An operator's thumb presses this part down 14 mm, together with the lock plate that carries it, to free a racking screw; its rear end must rest on a blocking bar until that bar has slid aside, and once down it must bar the bar's return. Measured from the panel's front face, the plate lies 8.3 to 13.3 mm in front and has a 6.1 mm hole, the panel itself is 3 mm thick with a 7 mm wide slot, and the bar's upright edge stands 12 to 16 mm behind. With the plate raised, that edge is 4 mm below the part's axis, a sill 22 mm below, both in front of and behind the panel, and a collar in front 17 mm above. Allow for a 150 N push against the blocked bar, dust, 1,000 parts a year, and a plate of case-hardening steel that is hardened with this part already in it.

This pin is both the push button and the feeler that finds the blocking bar. It is turned from 16MnCr5, so that it can be welded to the lock plate and case-hardened with it.

The 6 mm shank is 29 mm long and ends 15.7 mm behind the panel's face. That puts just over 3 mm of its full diameter on the bar's 4 mm edge. Lowered, its underside is 17 mm below the starting axis, 5 mm clear of the sill. A 150 N push acts about 22 mm behind the plate, and 150 x 22 / 21.2 mm3 gives 156 MPa in bending.

The pad in front is 12 mm in diameter and 20 mm long, enough for a thumb from above. It stops 2 mm over the sill at the end of the stroke, and its rear shoulder sets the pin's depth in the plate. The front edge is chamfered 1 mm for the thumb.

The model, in OpenSCAD:

```openscad
// Thumb pin. z = 0 is the pad's rear shoulder, on the lock plate's front,
// 13.3 mm in front of the panel's front face; z points to the rear.

$fn = 96;

EDGE = 1;
DOWEL_D = 6;
DOWEL_CHAMFER = 0.6;
THUMB_L = 29;
THUMB_PAD_D = 12;
THUMB_PAD_L = 20;

module pin() {
    rotate_extrude()
        polygon([
            [0, -THUMB_PAD_L],
            [THUMB_PAD_D / 2 - EDGE, -THUMB_PAD_L],
            [THUMB_PAD_D / 2, -THUMB_PAD_L + EDGE],
            [THUMB_PAD_D / 2, 0],
            [DOWEL_D / 2, 0],
            [DOWEL_D / 2, THUMB_L - DOWEL_CHAMFER],
            [DOWEL_D / 2 - DOWEL_CHAMFER, THUMB_L],
            [0, THUMB_L]
        ]);
}

pin();
```
